- A child of three or older turns this on a toy cooker. It shows its setting and turns without end.
- Three sit in a row, 80 mm apart, on an upright panel. The worktop's edge passes 42 mm above their axes.
- Each is clamped to the end of a steel sleeve, 7 mm outside, 4.2 mm inside and 10 mm long, by a 3.9 x 25 mm tapping screw from behind with a 0.8 mm washer.
- The knob's flat rear runs 1 mm from the panel, on a felt friction washer 14 mm across.
- Load: 90 N straight pull.
- If it ever came off, it must not fit a cylinder 31.7 mm across.
- Handled daily, wiped clean.
- 30,000 a year.

A diameter of 40 mm keeps a loose knob out of the small-parts cylinder and leaves 40 mm between neighbours for fingers. Beech suits it: it is hard, takes a screw well and needs only varnish. The knob is turned from dowel, its line is milled, and it is tumbled and varnished.

The screw sets the length. Of its 25 mm, sleeve and washer use 10.8, so 14.2 mm enters the knob. The pilot hole is 2.8 mm wide and 15 mm deep, and an 18 mm knob keeps 3 mm of wood over its end. Under 90 N the thread's shear is 90 / (π x 3.9 x 14.2) = 0.5 MPa, which is low for beech.

The setting shows as a groove 2 mm wide and 1.5 mm deep, from near the centre to the rim. Being cut, it cannot rub off like print. It starts clear of the pilot hole. Both rims have a 2 mm radius.

CAD program (CadQuery, mm):

```python
"""Control knob."""

import cadquery as cq

KNOB_D = 40
KNOB_L = 18
KNOB_R = 2
INDEX_W, INDEX_D, INDEX_FROM = 2, 1.5, 3
PILOT4 = 2.8
AXLE_PILOT = 15

knob = (
    cq.Workplane("XY")
    .circle(KNOB_D / 2)
    .extrude(KNOB_L)
    .edges("%CIRCLE")
    .fillet(KNOB_R)
)

# index line
index = (
    cq.Workplane("XY", origin=(0, KNOB_D / 2, KNOB_L))
    .slot2D(2 * (KNOB_D / 2 - INDEX_FROM) + INDEX_W, INDEX_W, 90)
    .extrude(-INDEX_D)
)
knob = knob.cut(index)

knob = knob.faces("<Z").workplane(origin=(0, 0, 0)).hole(PILOT4, AXLE_PILOT)

result = knob
```
